This is the body of a dry electronics housing that stands upright in a 300 m underwater vehicle. Working pressure is 30 bar outside, proof 45 bar. There are two on each vehicle, 24 a year.

A cap closes each end. Its spigot is 153.94 mm across and 20 mm long, with two O-rings made for an H8 bore of 154 mm. Six M5 screws on a 166 mm circle, the first at 30°, reach 9 mm into the body. Through their threads the body is earthed to the upper cap and joined to the zinc anode on the lower one.

From the upper cap hangs a stack of two round boards, 140 mm across. With the leak probe under it, the stack reaches 128.2 mm below the end of that cap's spigot, and must not touch the lower cap. The boards warm the air inside, so heat should get out through the wall. Weight matters: every kilogram costs foam.

The length follows from what hangs inside: 20 for the upper spigot, 128.2 for the stack and 20 for the lower spigot make 168.2 mm. I take 170, which leaves 1.8 mm under the leak probe.

6061-T6 is light and conducts heat well. Drawn tube, 177.8 × 152.4 mm, needs only facing and boring, with no long bore to cut from solid. The ends are opened to 154 mm over 22 mm, so the caps seat on the end faces and not at the bottom of the bore.

At 45 bar the hoop stress in the bored ends is 2 × 4.5 × 88.9² / (88.9² − 77²) = 36 MPa. The pressure would allow a thinner wall, but the M5 threads on the 166 mm circle need it: they leave about 3.4 mm on either side. They are 11 mm deep.

The tube is hard anodised, except in the M5 threads: they are masked, because the oxide would insulate the tube from its earth and its anode. Chamfers at both mouths let the O-rings in uncut.

The model, in FreeCAD:

```python
"""Upright tube."""

import math
import FreeCAD as App
import Part
from FreeCAD import Vector

TUBE_D = 177.8
TUBE_BORE = 152.4
CAP_BORE = 154
CAP_PCD = 166
UPRIGHT_L = 170
PITCH = {5: 0.8}
UP = Vector(0, 0, 1)
DOWN = Vector(0, 0, -1)


def sin(degrees):
    return math.sin(math.radians(degrees))


def cos(degrees):
    return math.cos(math.radians(degrees))


def circle(count, pcd, z, first=0):
    return [Vector(pcd / 2 * cos(first + 360 * k / count), pcd / 2 * sin(first + 360 * k / count), z) for k in range(count)]


def tapped(at, along, m, depth):
    """A blind tapped hole, which ends in the drill's point."""
    pitch = PITCH[m]
    core, deep, lead = round(m - pitch, 1), depth + 2.5 * pitch, 0.5
    thread = Part.makeCylinder(m / 2, depth + lead, at - along * lead, along)
    pilot = Part.makeCylinder(core / 2, deep, at, along)
    point = Part.makeCone(core / 2, 0, 0.3 * core, at + along * deep, along)
    return thread.fuse(pilot).fuse(point).removeSplitter()


def housing_tube(length):
    tube = Part.makeCylinder(TUBE_D / 2, length)
    tube = tube.cut(Part.makeCylinder(TUBE_BORE / 2, length))
    for z in (0, length - 22):
        tube = tube.cut(Part.makeCylinder(CAP_BORE / 2, 22, Vector(0, 0, z)))
    ends = [e for e in tube.Edges if min(abs(e.CenterOfMass.z), abs(e.CenterOfMass.z - length)) < 0.001]
    return tube.makeChamfer(1, ends)


def tube_holes(length):
    return [tapped(p, v, 5, 11) for z, v in ((0, UP), (length, DOWN)) for p in circle(6, CAP_PCD, z, 30)]


result = housing_tube(UPRIGHT_L)
for hole in tube_holes(UPRIGHT_L):
    result = result.cut(hole)

Part.show(result)
```
